Boards pass over this table while the planer takes them to thickness from above. It moves up and down on a single central column.

- Column: 80 mm in diameter, 46 mm bore, with four M6 threads in its top on a 66 mm circle.
- Side plates stand 316 mm apart, and one carries a scale 1.5 mm thick. The frame is 550 mm long. Near the top of its travel the table passes the end of an M8 screw on each side, which stands 4 mm in from the side plate.
- At the lowest position there are 43 mm between the table's working face and the screw heads below.
- Boards are up to 280 mm wide.

Feed rollers press down with about 1,130 N in all, 85 mm before and behind the column. A long board can put 500 N on one end. The face must stay flat and resist wear. Make it for 200 a year.

Flatness and wear point to cast iron, and 200 a year to sand casting with a milled top. The table is 306 × 540 mm, which leaves 3.5 mm to the scale and 5 mm to the other side plate, but only 1 mm to each screw end. A sand casting can't be trusted to keep that 1 mm, so the long edges are milled too.

The whole height is 40 mm, 3 mm less than the room below allows. Under a 10 mm skin there is a 12 mm rim, a cross rib, and two long ribs 60 mm from the middle. These stand 12 mm below the rim, for stiffness and as a grip for the vice. With 500 N on one end the table bends about 0.05 mm. The hollows have 2 degrees of draft.

The central boss is 86 mm across at its face, which is milled as the column's seat. A pocket inside the boss avoids a heavy lump in the casting. The four M6 screws go in from above, in counterbores 12 mm deep, so boards slide over them.

The part in CadQuery (millimetres):

```python
"""Thicknessing table."""

import cadquery as cq

DRAFT, KEEL = 2, 12
QUILL_D = 80
THICK_H = 40
THICK_W = 306
THICK_L = 540
COLUMN_CIRCLE = 66
CLEAR = {5: 5.5, 6: 6.6, 8: 9, 10: 11, 12: 13.5}


def rectangle(width, length, r):
    return cq.Sketch().rect(width, length).vertices().fillet(r)


def pockets(z, depth, width, length, *centres):
    """Drafted hollows between the ribs on a casting's underside."""
    return (
        cq.Workplane("XY", origin=(0, 0, z))
        .pushPoints(centres)
        .placeSketch(rectangle(width, length, 10))
        .extrude(depth, taper=DRAFT)
        .faces(">Z")
        .edges()
        .fillet(4)
    )


def deep_ribs(z, height, length, *places):
    """Ribs that stand below a casting's rim: they stiffen it, and the vises hold it by them."""
    return (
        cq.Workplane(cq.Plane((0, 0, z + height), (-1, 0, 0), (0, 0, -1)))
        .pushPoints([(x, 0) for x in places])
        .placeSketch(rectangle(12, length, 4))
        .extrude(height, taper=1)
    )


boss = (
    cq.Workplane("XY", origin=(0, 0, -THICK_H))
    .circle((QUILL_D + 6) / 2)
    .extrude(THICK_H - 10, taper=-DRAFT)
)

pocket_l = THICK_L / 2 - 12 - 5
pocket_y = 5 + pocket_l / 2

result = (
    cq.Workplane("XY", origin=(0, 0, KEEL - THICK_H))
    .rect(THICK_W, THICK_L)
    .extrude(THICK_H - KEEL)
    .cut(pockets(KEEL - THICK_H, THICK_H - KEEL - 10, THICK_W - 24, pocket_l, (0, -pocket_y), (0, pocket_y)))
    .union(deep_ribs(-THICK_H, THICK_H - 10, 480, -60, 60))
    .union(boss)
    .cut(pockets(-THICK_H, THICK_H - 10, 34, 34, (0, 0)))
)

result = (
    result.copyWorkplane(cq.Workplane("XY"))
    .polarArray(COLUMN_CIRCLE / 2, 45, 360, 4)
    .cboreHole(CLEAR[6], 11, 12)
)
```
